A drone's outrunner motor needs the shaft that centres its rotor and carries the lift into the stator's base. Heights are from the motor's mounting face: two bearings of 8 mm bore have their inner rings from -2 to 4 mm and from 23.5 to 29.5 mm, the rotor's bell has an 8 mm bore from 30.5 to 35.5 mm, a 0.3 mm shim and a wave spring of up to 20 N fill the 1 mm between the upper inner ring and the bell, and a propeller yoke with a 12 mm hole stands on top of the bell. The propeller pulls up with 90 N at up to 6,000 rpm, while its torque goes from bell to yoke through separate screws. The motor is open to spray mist; 1,800 shafts a year.

The shaft carries lift and keeps things in line, but no drive torque. Stainless 303 resists the spray and turns easily, and the seats are ground afterwards.

A head on top of the bell takes the lift, so it doesn't depend on the press fit. At 11.95 mm it also centres the yoke in its 12 mm hole. It is 2 mm high.

Below the lower bearing a groove of 6 mm diameter takes an E-clip, which passes the lift and the wave spring's push into the inner ring. The stress at the groove is only (90 + 20) / 28 = 3.9 MPa.

The shaft is 8.00 mm where it runs through the bearings and 8.03 mm only inside the bell. It can therefore be pressed firmly into the bell and still be a push fit in both bearings. It ends 5 mm below the mounting face, with a chamfer to lead it in.

The part in FreeCAD (millimetres):

```python
"""Motor shaft."""

import FreeCAD as App
import Part
from FreeCAD import Vector

PILOT_H = 2
POST_H = 29.5
SHAFT_D = 8
SHIM_T = 0.3
WAVE_GAP = 0.7
BELL_BOSS_H = 5
BELL_UNDER = POST_H + SHIM_T + WAVE_GAP
BELL_TOP = BELL_UNDER + BELL_BOSS_H
HEAD_D, HEAD_H, SHAFT_PRESS, SHAFT_END = 12, 2, 0.03, -5
CLIP_D, CLIP_T, CLIP_Z = 6, 0.7, -PILOT_H - 0.8  # DIN 6799


def turned(profile):
    """Half section about z from (diameter, z) points."""
    points = [Vector(d / 2, 0, z) for d, z in profile]
    return Part.Face(Part.makePolygon(points + points[:1]))


SHAFT_OUTSIDE = [(SHAFT_D - 1, SHAFT_END), (SHAFT_D, SHAFT_END + 0.5), (SHAFT_D, BELL_UNDER), (SHAFT_D + SHAFT_PRESS, BELL_UNDER + 0.3), (SHAFT_D + SHAFT_PRESS, BELL_TOP),
                 (HEAD_D - 0.05, BELL_TOP), (HEAD_D - 0.05, BELL_TOP + HEAD_H - 0.4), (HEAD_D - 0.85, BELL_TOP + HEAD_H)]

shaft = turned([(0, SHAFT_END), *SHAFT_OUTSIDE, (0, BELL_TOP + HEAD_H)]).revolve(Vector(0, 0, 0), Vector(0, 0, 1), 360)
groove = Part.makeCylinder(SHAFT_D, CLIP_T + 0.05, Vector(0, 0, CLIP_Z))
groove = groove.cut(Part.makeCylinder(CLIP_D / 2, CLIP_T + 0.05, Vector(0, 0, CLIP_Z)))
shaft = shaft.cut(groove)

result = shaft
Part.show(result)
```
